This part closes the rear of a patrol robot's welded hull and forms the rim under its lid. Heights are from the floor, y runs rearward from the drive axle, x from the middle.

- Side walls: inner faces at x ±148.8, 1.2 mm thick. The belly's underside is at 56; the tail's outer face is at y 483.
- Nose plate, welded to the deck's front edge: 1.2 mm thick and upright there, its inner face at y -141.8 and its top edge at 480.
- Lid: 300 x 607, from y -143 to 464, its foam resting at 480. Twelve M4 screws: x ±138.5 at y -131.5, 32.3, 196, 364 and 452.5, and x 0 at the first and last.
- An electronics tray, 240 x 525 (y -100 to 425), is lowered through the top.
- The battery's cradle, 140.4 wide with its underside at 77.2 and the battery's top at 238.4, runs out through the tail. Its door has six M4 screws: x ±83, at 164.2 and 90 above and below.
- Switch panel, 240 x 136, centred at 342: six M4 screws, x 0 and ±110, 58 above and below.
- Antenna studs, 6.35 mm: x ±71 at 450, ±92 at 425.
- Dusty air; 30 a year.

Rear wall and deck rim can be one sheet, which saves a seam where the seals lie. I laser-cut it from steel DC01 and bend it twice, with a 17 mm bevel between wall and deck. It is coated with the hull.

The sheet is 1.5 mm, thick enough for press-in standoffs. Twenty-four 7.1 mm holes take them, so every cover screws on from outside.

The deck opening is 254 x 561. It passes the tray with 7 mm at each side and 16 or more at the ends, and leaves a rim about 22 mm wide for the foam. The doorway is 141 x 174, and its lower edge at 77.2 is the cradle's sill. The panel's opening is 200 x 96, which leaves a 20 mm lap all round. Four 6.5 mm holes take the antennas.

Tabs 20 mm wide, at heights 110 and 400, reach into slots in the side walls and set the sheet out for welding.

The part in build123d (millimetres):

```python
"""Tail and deck."""

from build123d import *

SIDES = (-1, 1)  # right, left
POST_D = 7.1
POST_L = 4
SHEET, TAIL_T = 1.2, 1.5  # tail and deck are thick enough for clinch standoffs
HULL_HALF = 150
HULL_IN = HULL_HALF - SHEET
BELLY_Z = 56
FLOOR_Z = BELLY_Z + SHEET
DECK_Z = 485
LID_T = 2.5
GASKET_GAP = POST_L - TAIL_T
RIM_Z = DECK_Z - LID_T - GASKET_GAP
BROW_Y = -143
TAIL_Y, TAIL_BEVEL = 483, 17
HATCH_HALF, HATCH_FRONT, HATCH_REAR = 127, -120, 441
LID_REAR = TAIL_Y - TAIL_BEVEL - 2
LID_EDGE, LID_BESIDE_ARCH = 11.5, 15
TUBE = 20
TAB = 20
TAIL_TABS = (110, 400)
ARCH_Y, ARCH_DEEP = 280, 138
ANTENNAS = [(k * x, z, k * lean) for x, z, lean in ((71, 450, 0), (92, 425, 22)) for k in SIDES]
ANTENNA_HOLE = 6.5
PANEL_T, PANEL_W, PANEL_H, PANEL_Z, PANEL_LAP = 2, 240, 136, 342, 20
PANEL_Y = TAIL_Y + GASKET_GAP + PANEL_T
PANEL_HOLES = [(x * (PANEL_W - PANEL_LAP) / 2, k * (PANEL_H - PANEL_LAP) / 2) for x in (-1, 0, 1) for k in SIDES]
DOORWAY = (141, 174)
DOORWAY_R = 2
CRADLE_Z = FLOOR_Z + TUBE  # level with the door's sill
DOOR_Z = CRADLE_Z + DOORWAY[1] / 2
DOOR_HOLES = [(k * 83, z) for k in SIDES for z in (-90, 0, 90)]
UP = (0, 0, 1)
AFT = (0, 1, 0)


def at(point, way=UP):
    """A place at a point, with its z along a way."""
    return Location(Plane(point, z_dir=way))


def outline(points):
    """The face inside points (u, v) or (u, v, corner radius)."""
    with BuildSketch() as s:
        Polygon(*[p[:2] for p in points], align=None)
        for p in points:
            if len(p) > 2:
                fillet(s.vertices().sort_by_distance((p[0], p[1], 0))[0], p[2])
    return s.sketch


def strip(path, t):
    """The section of a bent strip that lies left of a path. Bends have one thickness of inner radius, or the path's own radius."""
    near, far = [], []
    for i, p in enumerate(path):
        a, b = (Vector(q[0] - o[0], q[1] - o[1]).normalized() for o, q in (path[max(i - 1, 0):][:2], path[min(i, len(path) - 2):][:2]))
        shift = Vector(-a.Y - b.Y, a.X + b.X) * (t / (1 + a.dot(b)))
        grow = -t if a.cross(b).Z > 0 else t
        r = p[2] if len(p) > 2 else 2 * t if grow < 0 else t
        bent = 0 < i < len(path) - 1
        near.append((p[0], p[1], r)[:2 + bent])
        far.append((p[0] + shift.X, p[1] + shift.Y, r + grow)[:2 + bent])
    return outline(near + far[::-1])


LID_FORE, LID_AFT = BROW_Y + LID_EDGE, LID_REAR - LID_EDGE
LID_AT_ARCH = [ARCH_Y + k * (ARCH_DEEP / 2 + LID_BESIDE_ARCH) for k in SIDES]
LID_ROWS = (LID_FORE, (LID_FORE + LID_AT_ARCH[0]) / 2, *LID_AT_ARCH, LID_AFT)
LID_SCREWS = [at((k * (HULL_HALF - LID_EDGE), y, DECK_Z)) for k in SIDES for y in LID_ROWS] + [at((0, y, DECK_Z)) for y in (LID_FORE, LID_AFT)]
PANEL_SCREWS = [at((x, PANEL_Y, PANEL_Z + z), AFT) for x, z in PANEL_HOLES]
DOOR_AT = Location(Plane((0, TAIL_Y, DOOR_Z), x_dir=(1, 0, 0), z_dir=AFT))
DOOR_SCREWS = [DOOR_AT * Pos(x, y, GASKET_GAP + LID_T) for x, y in DOOR_HOLES]
ANTENNA_HOLES = [at((x, TAIL_Y, z), AFT) for x, z, _ in ANTENNAS]

with BuildPart() as p:
    extrude(Plane.YZ * strip([(TAIL_Y, BELLY_Z), (TAIL_Y, RIM_Z - TAIL_BEVEL), (TAIL_Y - TAIL_BEVEL, RIM_Z), (BROW_Y + SHEET, RIM_Z)], TAIL_T), HULL_IN, both=True)
    with Locations(*[(0, TAIL_Y - TAIL_T / 2, z) for z in TAIL_TABS]):
        Box(2 * HULL_HALF, TAIL_T, TAB)
    with BuildSketch(Plane.XY.offset(RIM_Z)):
        with Locations((0, (HATCH_FRONT + HATCH_REAR) / 2)):
            RectangleRounded(2 * HATCH_HALF, HATCH_REAR - HATCH_FRONT, 12)
    extrude(amount=-TAIL_T, mode=Mode.SUBTRACT)
    with BuildSketch(Plane.XZ.offset(-TAIL_Y)):
        with Locations((0, PANEL_Z)):
            RectangleRounded(PANEL_W - 2 * PANEL_LAP, PANEL_H - 2 * PANEL_LAP, 8)
        with Locations((0, DOOR_Z)):
            RectangleRounded(*DOORWAY, DOORWAY_R)
    extrude(amount=TAIL_T, mode=Mode.SUBTRACT)
    with Locations(*LID_SCREWS, *DOOR_SCREWS, *PANEL_SCREWS):
        Hole(POST_D / 2, 8)
    with Locations(*ANTENNA_HOLES):
        Hole(ANTENNA_HOLE / 2, 4)

result = p.part
```
